This part carries a sensor plate and is turned by hand inside a fork. Datum: the turning axis (z, toward the near side) and the fork's mid-plane; x runs forward, y up. The fork's two cheeks lie from 55 to 68 mm either side, each with a 102 mm bore in which your part turns; it slides in sideways through one of them. The sensor plate, 93 mm high, bolts against a plane 18 mm in front of the axis, with M4 screws at (y, z) = (22, -32) and (-22, 32), a 6 mm dowel at the centre and a 4 mm one at z = -36.

On the near side a spring-loaded tapered pin lands 45 mm straight behind the axis and must find 24 equal positions. That side also carries a 2 mm dial with a 36.3 mm bore, held by four M3 screws 22.5 mm from the axis at 90°, 150°, 270° and 330° (from x toward y), and a handle on two M4 screws 54 mm apart along x. A thin lead enters along the axis. On the far side a 4 mm stop pin stands 44 mm out, at 82.5° from x toward y. Keep it light and non-magnetic. The bores are greased aluminium. One a year.

Both ends must turn on one axis, so the cradle is a single piece of 6061-T6: two discs joined by a wall, turned together and then milled out between.

The discs are 101.9 mm, 0.1 under the bores. Hard anodising keeps them from seizing against plain aluminium.

The wall is 18 mm thick, its back on the plate's plane, and 70 mm high. Its outer corners lie 50.2 mm from the axis, so it passes through a 51 mm radius bore.

Twenty-four reamed holes of 3.5 mm, 15° apart, take the tapered pin. Their rims are chamfered 0.2 mm so that it seats cleanly.

A 36 mm hub, 2 mm high, centres the dial, and the lead passes through its 12 mm bore, whose edge is chamfered.

To save weight, two pockets go 14 mm into the wall behind the plate, and the far disc has a recess 78 mm across and 7 deep.

The wall's top edge stays plain: no screw, pin or lead needs a hole there.

The part in CadQuery (millimetres):

```python
"""Cradle."""

from math import cos, radians, sin, tan
import cadquery as cq

LEAD = 0.5  # lead-in chamfer of pilots and seats
DOWEL_GRIP = 0.02  # the hole that keeps a dowel is reamed so much under
PITCH = {2.5: 0.45, 3: 0.5, 4: 0.7, 5: 0.8, 6: 1, 8: 1.25, 10: 1.5}  # ISO coarse threads
CORE = {2.5: 2.05, 3: 2.5, 4: 3.3, 5: 4.2, 6: 5, 10: 8.5}  # tap drills
POINT = 118  # drill point
REAM_STOCK, REAM_ROOM = 0.2, 1  # a reamed hole is drilled so much smaller and deeper
FORK_W = 136
CHEEK = 13
CHEEK_BORE = 102
CRADLE_PLAY = 0.1
JOURNAL_D, CRADLE_END, GAP = CHEEK_BORE - CRADLE_PLAY, FORK_W / 2 - CRADLE_PLAY, FORK_W - 2 * CHEEK
WALL_BACK, WALL_FRONT, WALL_H = 18, 36, 70
HUB_D, HUB_BORE, HUB_EDGE = 36, 12, 1  # a thin lead enters through the bore, on the axis
RECESS_D, RECESS = 78, 7  # lightens the far disc
WALL_POCKET, WALL_POCKET_AT, WALL_POCKET_R, WALL_POCKET_DEPTH = (24, 68), (18, 10), 5.5, 14  # two, behind the sensor plate, take three tenths off this part's unbalance
INDEX_R, INDEX_COUNT, INDEX_D, INDEX_DEPTH, INDEX_EDGE = 45, 24, 3.5, 3.5, 0.2
DIAL_T = 2
DIAL_BOLT_R, DIAL_BOLT_WAYS = 22.5, (90, 150, 270, 330)
STOP_R = 44
STOP_PIN = 4
STOP_WAY = 82.5
HANDLE_PITCH = 54
ADAPTER_BOLTS, ADAPTER_DOWEL_Z = [(22, -32), (-22, 32)], -36
UP, DOWN = 1, -1  # along the normal of the workplane, or against it


def polar(r, angle):
    return r * cos(radians(angle)), r * sin(radians(angle))


def drill(spots, way, d, depth, kind, edge=0):
    """Blind holes, tapped or reamed, at the points of a workplane, as solids to cut."""
    if kind == "tapped":
        drill_d, drill_depth = CORE[d], depth + 3 * PITCH[d]
    else:
        drill_d, drill_depth = d - REAM_STOCK, depth + REAM_ROOM
    point = drill_d / 2 / tan(radians(POINT / 2))
    mouth = [(d / 2 + edge, 0), (d / 2, edge)] if edge else [(d / 2, 0)]
    outline = [
        (0, 0),
        *mouth,
        (d / 2, depth),
        (drill_d / 2, depth),
        (drill_d / 2, drill_depth),
        (0, drill_depth + point),
    ]
    hole = (
        cq.Workplane("XZ")
        .polyline([(r, way * z) for r, z in outline])
        .close()
        .revolve(360, (0, 0), (0, 1))
        .val()
    )
    return spots.eachpoint(lambda loc: hole.moved(loc), True)


DIAL_BOLTS = [polar(DIAL_BOLT_R, way) for way in DIAL_BOLT_WAYS]
WALL_POCKETS = [(side * WALL_POCKET_AT[0], side * WALL_POCKET_AT[1]) for side in (1, -1)]

near_end = cq.Workplane("XY", origin=(0, 0, CRADLE_END))
far_end = cq.Workplane("XY", origin=(0, 0, -CRADLE_END))
wall = cq.Workplane("YZ", origin=(WALL_BACK, 0, 0))

# two discs and the hub
cradle = (
    far_end.circle(JOURNAL_D / 2)
    .extrude(2 * CRADLE_END)
    .faces("<Z")
    .workplane()
    .circle(RECESS_D / 2)
    .cutBlind(-RECESS)
    .faces("<Z or >Z")
    .edges()
    .chamfer(LEAD)
    .faces(">Z")
    .workplane()
    .circle(HUB_D / 2)
    .extrude(DIAL_T)
    .faces(">Z")
    .edges()
    .chamfer(LEAD)
)

# the gap between the discs, around the wall
gap = (
    cq.Workplane("XY")
    .circle(CHEEK_BORE)
    .moveTo((WALL_BACK + WALL_FRONT) / 2, 0)
    .rect(WALL_FRONT - WALL_BACK, WALL_H)
    .extrude(GAP / 2, both=True)
)
pockets = (
    wall.pushPoints(WALL_POCKETS)
    .rect(*WALL_POCKET)
    .extrude(WALL_POCKET_DEPTH)
    .edges("|X")
    .fillet(WALL_POCKET_R)
)
wall_centre_hole = wall.circle((6 - DOWEL_GRIP) / 2).extrude(WALL_FRONT - WALL_BACK)
cradle = cradle.cut(gap).cut(pockets).cut(wall_centre_hole)

# hub bore
cradle = (
    cradle.faces(">Z")
    .workplane(origin=(0, 0, 0))
    .cskHole(HUB_BORE, HUB_BORE + 2 * HUB_EDGE, 90, CHEEK + DIAL_T)
)

for holes in (
    drill(near_end.polarArray(INDEX_R, 0, 360, INDEX_COUNT), DOWN, INDEX_D, INDEX_DEPTH, "reamed", INDEX_EDGE),
    drill(near_end.pushPoints(DIAL_BOLTS), DOWN, 3, 9, "tapped"),
    drill(near_end.rarray(HANDLE_PITCH, 1, 2, 1), DOWN, 4, 8, "tapped"),
    drill(wall.pushPoints(ADAPTER_BOLTS), UP, 4, 11, "tapped"),
    drill(wall.pushPoints([(0, ADAPTER_DOWEL_Z)]), UP, 4 - DOWEL_GRIP, 7, "reamed"),
    drill(far_end.pushPoints([polar(STOP_R, STOP_WAY)]), UP, STOP_PIN - DOWEL_GRIP, 9, "reamed"),
):
    cradle = cradle.cut(holes)

result = cradle
```
